A hand-worked tap switch hangs inside a sealed transformer, and its spindle comes out through the 5 mm structural-steel cover. This part closes the hole round the spindle's bush and carries the switch below and the dial above.

Heights are from the cover's top face; the hole is 56.4 mm. A brass bush, 15.9 mm in diameter and 28 long, is silver-soldered into you on the hole's axis, and its 18 mm collar rests on your top at +5. The dial lies on the same face, held by two M5 screws at 19 mm radius, at 0° and 180°, which reach 6.5 mm in. The switch seats at -23 on three M6 screws at 18 mm radius, at 30°, 150° and 270°, which reach 10.4 mm in.

The handle takes about 2.2 N m. There is oil below and weather above, and nothing may leak at 0.23 bar for decades. Quantity: 1,200 a year.

Everything here follows from one leak-tight plug with threads on both sides. It is turned from S235, which welds readily to the cover, so no gasket is needed between them.

A 56 mm spigot drops into the hole with 0.2 mm all round. A 62 mm lip rests on the cover, which sets the height before welding and gives the weld an edge to run round.

All five threads are blind. The M6 holes, drill points included, stop 7.5 mm below the top face, and the M5 holes stop 12.5 mm above the bottom one. No screw can then open a path between oil and air. The M6 threads are 15 mm deep and the M5 ones 11, so the screws clamp before they bottom. The M6 holes also keep 7 mm of steel to the bore and to the outside.

The 16 mm bore leaves 0.05 mm a side for solder. It is reamed after welding, since the heat can pull it out of round.

The part in OpenSCAD (millimetres):

```openscad
// Switch boss. Origin on the cover's top face.

$fn = 96;
eps = 0.01;

PITCH = [[5, 0.8], [6, 1], [8, 1.25], [10, 1.5], [12, 1.75], [16, 2], [18, 1.5], [27, 2], [33, 1.5]];  // fine from M18
DRILL_POINT = 0.3;  // diameters
TAP_RUN_OUT = 4;    // pitches of core hole beyond a blind thread
DIAL_SCREW_R = 19;
BOSS_D = 62;
BOSS_UP = 5;
BOSS_HOLE_D = 56;
BOSS_DOWN = 23;
BASE_SCREW_R = 18;
BASE_SCREW_ANGLES = [30, 150, 270];
BASE_SCREW_DEPTH = 15;
DIAL_SCREW_DEPTH = 11;
GLAND_SEAT_D = 16;

bore = GLAND_SEAT_D / 2;
spigot = BOSS_HOLE_D / 2;
top = BOSS_D / 2;

// The room of a blind hole under the origin, with the drill's point.
module drilled(d, depth) {
    rotate_extrude()
        polygon([[0, 0], [d / 2, 0], [d / 2, -depth], [0, -depth - DRILL_POINT * d]]);
}

// The room of a blind thread under the origin, with its core hole.
module tapped(d, depth) {
    pitch = lookup(d, PITCH);
    translate([0, 0, -depth])
        cylinder(d = d, h = depth + eps);
    drilled(d - pitch, depth + TAP_RUN_OUT * pitch);
}

difference() {
    rotate_extrude()
        polygon([
            [bore, -BOSS_DOWN], [spigot - 1, -BOSS_DOWN], [spigot, 1 - BOSS_DOWN], [spigot, 0], [top, 0],
            [top, BOSS_UP - 0.5], [top - 0.5, BOSS_UP], [bore + 0.5, BOSS_UP], [bore, BOSS_UP - 0.5]
        ]);

    for (angle = [0, 180])
        rotate([0, 0, angle])
            translate([DIAL_SCREW_R, 0, BOSS_UP])
                tapped(5, DIAL_SCREW_DEPTH);

    for (angle = BASE_SCREW_ANGLES)
        rotate([0, 0, angle])
            translate([BASE_SCREW_R, 0, -BOSS_DOWN])
                rotate([180, 0, 0])
                    tapped(6, BASE_SCREW_DEPTH);
}
```
